- Running surface of a free-swivelling front wheel on a robotic mower.
- Sits on a rim that tapers from 82.2 to 81.6 mm over a width of 32 mm, between two flanges 88 mm across. One flange is screwed on afterwards.
- The axle is 50 mm above the ground.
- The swivel's rod passes over the wheel, with its underside 54 mm above the axle.
- Carries 25 N at rest and 100 N over a bump. It also turns on the spot under load whenever the mower changes direction, and mustn't tear up the turf.
- Must not creep round the rim or climb over the flanges.
- Sun, water, grass juice.
- Yearly need: 40,000.

Turning on the spot is the hard case: a flat tyre 32 mm wide would scrub the grass along both edges. I give it a round crown, once fitted 100 mm across in the middle and 94 at the edges, so on firm ground it pivots on a narrow strip. On soft ground it sinks a little and uses its full width. At 50 mm radius it passes 4 mm under the rod.

The bore follows the rim's taper but is 2 mm smaller, from 80.2 to 79.6 mm, a stretch of 2.5 %. A bore only 0.4 mm smaller could end up 0.3 mm loose and let the tyre creep round the rim: a TPE moulding of this size varies by about 0.5 mm either way, and in the sun its bore grows some 0.2 mm more than the nylon rim. With 2 mm, at worst 1.3 mm is left, a stretch of 1.6 %. On the rim the tyre swells by some 0.8 mm in radius, which would lift the axle. So its outside is moulded 0.8 mm smaller in radius, 98.4 mm across in the middle and 92.4 at the edges; once fitted, it is at 50 mm radius. The flanges hold its sides up to 44 mm radius, and 3 mm of rubber stands clear of them at the edge.

It is solid, 6 mm thick at the edges and 9 in the middle, so there is nothing to puncture. TPE is moulded like any plastic. The mould parts at the crown, the widest place, and both halves draw straight off.

The part in CadQuery (millimetres):

```python
"""Caster tyre. The axle is the Z axis; z = 0 is the outer face of the wheel's fixed flange, which is 3 mm thick."""

import cadquery as cq

CASTER_R = 50
CASTER_W = 38
CASTER_RIM_R = 41

low, high, middle = 3, CASTER_W - 3, CASTER_W / 2
crown = CASTER_R - 0.8  # as moulded; stretched over the rim, the tyre swells to CASTER_R
tyre = (
    cq.Workplane("XZ")
    .moveTo(crown - 3, high)
    .lineTo(CASTER_RIM_R - 1.2, high)
    .lineTo(CASTER_RIM_R - 0.9, low)  # the bore is 2 smaller than the rim
    .lineTo(crown - 3, low)
    .threePointArc((crown, middle), (crown - 3, high))
    .close()
    .revolve(360, (0, 0), (0, 1))
)

result = tyre
```
